An 11 mm cable conduit and two 4 mm air tubes bend into the rear end of a robot's hollow forearm shaft. The gear wheel there turns ±200 degrees, at up to 470 degrees a second, and they must not be cut or kinked on its edge. A bush in the wheel has to lead them in.

Depths run forward from the wheel's rear face, in mm:
- Wheel bore: 65.5, 13 deep, with an inner groove 66.2 across from 5.2 to 9.2.
- Wheel neck: 70 outside, turning in a 72 hole.
- Eight M4 screw heads lie in the bore beyond depth 9, and must stay reachable once the bush is out.
- Shaft bore further in: 50.
- No loose fastener may fall into the gears.
- 1,000 a year.

The tubes slide over this edge at every roll, so it needs a big radius and a slippery surface. I turn it from POM and give the mouth R10. A collar 70 mm across and 5 long, the same as the wheel's neck, makes room for that radius. The bore is 48 mm, slightly inside the shaft's 50, so nothing can catch on the step behind.

It has to hold without screws. The body is 65.6 mm in a 65.5 bore, a light press. Near its end a barb of 65.9 squeezes through and springs out into the wheel's groove. A tapered nose starts it.

The bush ends at depth 8.5, half a millimetre short of the screw heads. A puller has to draw it out again when those screws are needed. With a square rear flank the barb wouldn't come out whole: it overlaps the groove's edge by 0.2 mm, so a pull would crush or shear it instead of squeezing it in. That flank therefore slopes about as the nose does, from 65.6 to 65.9 mm across over a length of 0.4 mm, and POM gives enough for the barb to slip back out.

The model, in FreeCAD:

```python
"""Cable bush. A bell mouth that leads the wires and tubes into the hollow forearm shaft (J4). It is pressed in until its barb lies in the wheel's groove.

z runs forward along the shaft's axis, and the wheel's rear face is at z = 58.
"""

import math
import FreeCAD as App
import Part
from FreeCAD import Vector

LEAD_IN = 0.5
J4_CASE_X = 58
WHEEL_RECESS = 65.5
J4_SEAL_BORE = 70
BUSH_BORE, BUSH_START, BUSH_END, BUSH_MOUTH_R = 48, 53, 66.5, 10
BUSH_GRIP, BUSH_BARB, BUSH_BARB_X, BUSH_FLANK, BUSH_LEAD = 0.1, 65.9, 63.5, 0.4, 1.2

seal_r = J4_SEAL_BORE / 2
grip_r = (WHEEL_RECESS + BUSH_GRIP) / 2
barb_r = BUSH_BARB / 2
bore_r = BUSH_BORE / 2

# Centre of the bell mouth's arc
mouth_x = bore_r + BUSH_MOUTH_R
mouth_z = BUSH_START + BUSH_MOUTH_R
mouth_mid = BUSH_MOUTH_R * math.sqrt(0.5)

# The barb slopes at both ends: the nose squeezes it in, and the rear flank lets a puller draw it out whole
CABLE_BUSH = [
    (mouth_x, BUSH_START),
    (seal_r - 0.3, BUSH_START),
    (seal_r, BUSH_START + 0.3),
    (seal_r, J4_CASE_X),
    (grip_r, J4_CASE_X),
    (grip_r, BUSH_BARB_X),
    (barb_r, BUSH_BARB_X + BUSH_FLANK),
    (barb_r, BUSH_END - BUSH_LEAD),
    (barb_r - LEAD_IN, BUSH_END),
    (bore_r + 1, BUSH_END),
    (bore_r, BUSH_END - 1),
    (bore_r, mouth_z),
]

points = [Vector(r, 0, z) for r, z in CABLE_BUSH]
mouth = Part.Arc(points[-1], Vector(mouth_x - mouth_mid, 0, mouth_z - mouth_mid), points[0])
profile = Part.Wire(Part.makePolygon(points).Edges + [mouth.toShape()])
bush = Part.Face(profile).revolve(Vector(0, 0, 0), Vector(0, 0, 1), 360)

result = bush
Part.show(result)
```
